A lift-out dust bin in a robot vacuum passes its air to the fan through matching windows of 66 x 22, with corners of 2, in two flat faces 2.1 apart. Design the seal between them; it stays on the fan's side when the bin is lifted out. That face is 79 wide and reaches 17 above the windows' centre and 22 below it. On the bin's side the window has two notches, 14 either side of centre and 7 wide, that reach 14.1 above the centre. The bin comes down from above and closes in at a slant of 3 degrees. Suction is about 200 Pa, in dust. Yearly need: 100,000.

At 200 Pa the seal needs hardly any pressure, but it has to follow two mouldings and let the bin go down by its own weight and a light push. Soft foam does both. It comes as self-adhesive sheet, so it sticks to the fan's side, and one stroke of a die cuts opening and outline.

The sheet is 3 thick and is squeezed to 2.1, or by 30%. With the 3 degree slant, the bin touches it only in the last 0.9 / tan 3° = 17 mm of its way, so it's rubbed little.

The opening matches the windows. A land of 5 all round makes the outline 76 x 32. Its upper edge is then 16 above the centre and still covers 1.9 above the bin's notches.

CAD program (build123d, mm):

```python
"""Fan gasket."""

from build123d import *

DRAFT = 0.6  # degrees
PORT_LONG = 66
PORT_HIGH = 22
GASKET = 3
GASKET_LAND = 5


def oblong(x0, x1, y0, y1, r=0):
    with BuildSketch() as outline:
        with Locations(((x0 + x1) / 2, (y0 + y1) / 2)):
            RectangleRounded(abs(x1 - x0), abs(y1 - y0), r) if r else Rectangle(abs(x1 - x0), abs(y1 - y0))
    return outline.sketch


def around(x, y, long, wide, r=0):
    return oblong(x - long / 2, x + long / 2, y - wide / 2, y + wide / 2, r)


def pad(outline, z0, z1, mode=Mode.ADD, draft=DRAFT, at=Location()):
    """Extrudes an outline from z0 to z1, narrowing toward z1."""
    solids = []
    for face in outline.faces():
        face = face if face.normal_at().Z > 0 else -face
        solid = Solid.extrude_taper(face, (0, 0, abs(z1 - z0)), draft) if draft else Solid.extrude(face, (0, 0, abs(z1 - z0)))
        solids.append((solid if z1 > z0 else solid.mirror(Plane.XY)).moved(at * Pos(0, 0, z0)))
    add(solids, mode=mode)


def slab(outline, z0, z1, mode=Mode.ADD, at=Location()):
    pad(outline, z0, z1, mode, 0, at)


FAN_GASKET = (PORT_LONG + 2 * GASKET_LAND, PORT_HIGH + 2 * GASKET_LAND, 3), (PORT_LONG, PORT_HIGH, 2)  # outline and opening: long, wide, corner radius

with BuildPart() as gasket:
    slab(around(0, 0, *FAN_GASKET[0]) - around(0, 0, *FAN_GASKET[1]), 0, GASKET)

result = gasket.part
```
